Job: one layer of the ring that closes the magnetic path round a servo motor's twelve wound teeth. All sizes are from the shaft axis.

- Inside: twelve teeth at 30°, 4.4 mm wide. Each has its shoulder at 24.01 mm and then narrows at 45° to 3.0 mm at 24.71 mm. Every tooth carries a coil 11.3 mm wide that reaches 23.9 mm.
- The ring stack goes on endwise over the finished coils and must then hold the teeth against 3.82 N m.
- Outside: an aluminium housing bored 54.00 ± 0.01 mm, which is to grip the ring, with some grip left at 90 °C at the nominal sizes.
- The field alternates at up to 500 Hz. Each tooth's flux divides into two halves in the ring.
- 111 layers to a motor, so 5.55 million a year.

I stamp the ring from 0.35 mm M270-35A, thin enough for 500 Hz, on strip with bonding varnish. The opening is punched first, then the ring is blanked.

The opening is a twelve-sided polygon with flats at 24.0 mm, so a straight-sided coil clears it by 0.1 mm and no copper room is lost to a curve. In the middle of each flat a 45° notch takes the tooth's wedge. The teeth stand 0.01 mm tight, so the stack is heated to drop over them, and centres and keys every tooth as it cools.

The outside is 54.09 mm, which gives the housing 0.09 mm of grip. Aluminium outgrows steel by about 0.04 mm at 90 °C, so roughly half stays.

The ring is thinnest at the polygon's corners, 2.2 mm. That is half the tooth's width, so half its flux passes at about the same density.

The model, in OpenSCAD:

```openscad
// Yoke lamination.

$fn = 360;

FRAME_BORE = 54;
SLOTS = 12;
LAM_T = 0.35;
SHRINK_FIT = 0.09;  // half of it is left when the aluminium frame is at 100 C
TOOTH_W = 4.4;
YOKE_FLAT = 24;
YOKE_CORNER = 1;
TIP_H = 0.7;

// One tooth from the axis to its wedge-shaped tip.
module tooth() {
    side = TOOTH_W / 2;
    polygon([
        [0, -side],
        [YOKE_FLAT, -side],
        [YOKE_FLAT + TIP_H, TIP_H - side],
        [YOKE_FLAT + TIP_H, side - TIP_H],
        [YOKE_FLAT, side],
        [0, side]
    ]);
}

// A flat for each coil, with a notch that centres and keys the tooth.
module yoke_opening() {
    offset(r = YOKE_CORNER)
        offset(delta = -YOKE_CORNER)
            rotate(180 / SLOTS)
                circle(r = YOKE_FLAT / cos(180 / SLOTS), $fn = SLOTS);
    for (i = [0 : SLOTS - 1])
        rotate(i * 360 / SLOTS)
            tooth();
}

module lamination() {
    linear_extrude(LAM_T)
        difference() {
            circle(d = FRAME_BORE + SHRINK_FIT);
            yoke_opening();
        }
}

lamination();
```
